- Purpose: turn a gland nut's travel into an even squeeze of a rubber sleeve on a cable, without turning with the nut.
- Datum: the housing's rear end face, 14.0 across outside and 12.1 inside. Four notches in it are 2.7 wide, narrowing to 1.7 at 2.0 deep.
- Rubber sleeve: 10.8 outside at the datum, 11.06 at its far end, 14.8 long. Its front shoulder, 11.6 across, must be pushed flush with the datum.
- Nut: thread crests 14.4, then a bore narrowing to 14.1, then a cone at 30 degrees from the axis. With the nut home, the cone ends at 7.8 across, 16.0 behind the datum.
- The sleeve must be driven in by about 1.4 all round for the thinnest cable.
- Thrust: about 940 N.
- V-0, outdoors. 1,000,000 a year.

The ring has to bend by 1.4 mm at one end and stand firm at the other. Unfilled PA6 V0, injection moulded, takes the strain.

A solid base, 14.0 across and 2 thick, sits on the housing and pushes the rubber's shoulder home. Twelve fingers run back from it to 14.8. Their ends are chamfered to match the cone, which moves them in by 1.44. Over 11.3 mm of finger, strain at the 1.38 thick root is about 1.5 × 1.38 × 1.44 / 11.3² = 2.3%.

The tips come in by some 1.7, which takes 2π × 1.7 / 12 = 0.9 from each gap. The gaps start at 0.8 and widen with the draft to 1.0 at the tips, so they just stay open. They are slanted by 12 degrees.

Four tapered keys, 1.85 long, drop into the notches with 0.15 play a side and stop the ring turning.

CAD program (build123d, mm):

```python
"""Clamp ring."""

from math import radians, tan
from build123d import *

DRAFT = 0.5
SLOPE = tan(radians(DRAFT))
BODY_L = 12.0
THREAD_L = 10.0
CROWN_L = 2.0
KEYS, KEY_W, KEY_TIP, KEY_T, KEY_PLAY = 4, 2.4, 1.4, 0.8, 0.15  # keep the clamp ring from turning
CROWN_X = BODY_L + THREAD_L
HOUSING_END = CROWN_X + CROWN_L
NUT_L = 29.2
NUT_GAP = 0.8
CABLE_HOLE_D, NUT_LAND = 7.8, 1.2
CONE = tan(radians(30))  # the closing cone: the fingers move in by this for each mm of the nut
NUT_X = BODY_L + NUT_GAP
CLAMP_D, CLAMP_L, CLAMP_BASE = 14.0, 14.8, 2.0
FINGERS, FINGER_D, FINGER_GAP, FINGER_SLANT, FINGER_ROOT = 12, 13.6, 0.8, 12, 2.4
FINGER_PRELOAD = 1.7  # with no cable in, the nut has run this far onto the fingers, which are drawn unbent
SEAL_D = 10.8
SEAL_END_D = SEAL_D + 2 * SLOPE * CLAMP_L


def half_section(*points):
    """Outline through (x, diameter) points, above the X axis."""
    return Polygon(*[(x, d / 2) for x, d in points], align=None)


def round_axis(count, places=None):
    """All or some of so many even places about the X axis."""
    return Locations(*[Rot(k * 360 / count, 0, 0) for k in places or range(count)])


def key(play, inside, thick):
    """A tapered tooth above the axis, pointing forward from x = 0."""
    with BuildPart() as tooth:
        with BuildSketch(Plane.XY.offset(inside)):
            tip = KEY_PLAY - CROWN_L - play
            half_section((0, -KEY_W - 2 * play), (0, KEY_W + 2 * play), (tip, KEY_TIP + 2 * play), (tip, -KEY_TIP - 2 * play))
        extrude(amount=thick)
    return tooth.part


apex = NUT_X + NUT_L - NUT_LAND + CABLE_HOLE_D / 2 / CONE + FINGER_PRELOAD - HOUSING_END  # of the fingers' chamfer
tip_d = FINGER_D - 2 * SLOPE * (CLAMP_L - CLAMP_BASE)
tooth = key(0, CLAMP_D / 2 - KEY_PLAY - KEY_T, KEY_T)
with BuildPart() as ring:
    # Base and sleeve, whose chamfer bears on the nut's cone
    with BuildSketch():
        half_section((0, SEAL_D), (CLAMP_L, SEAL_END_D), (CLAMP_L, 2 * CONE * (apex - CLAMP_L)), (apex - tip_d / 2 / CONE, tip_d),
                     (CLAMP_BASE, FINGER_D), (CLAMP_BASE, CLAMP_D), (0, CLAMP_D))
    revolve(axis=Axis.X)
    # Slanted gaps part the sleeve into fingers
    with BuildSketch(Plane.YZ.offset(FINGER_ROOT)):
        with PolarLocations((FINGER_D + SEAL_D) / 4, FINGERS):
            Rectangle(FINGER_D - SEAL_D, FINGER_GAP, rotation=FINGER_SLANT)
    extrude(amount=CLAMP_L, taper=-DRAFT, mode=Mode.SUBTRACT)
    with round_axis(KEYS):
        add(tooth)

result = ring.part
```
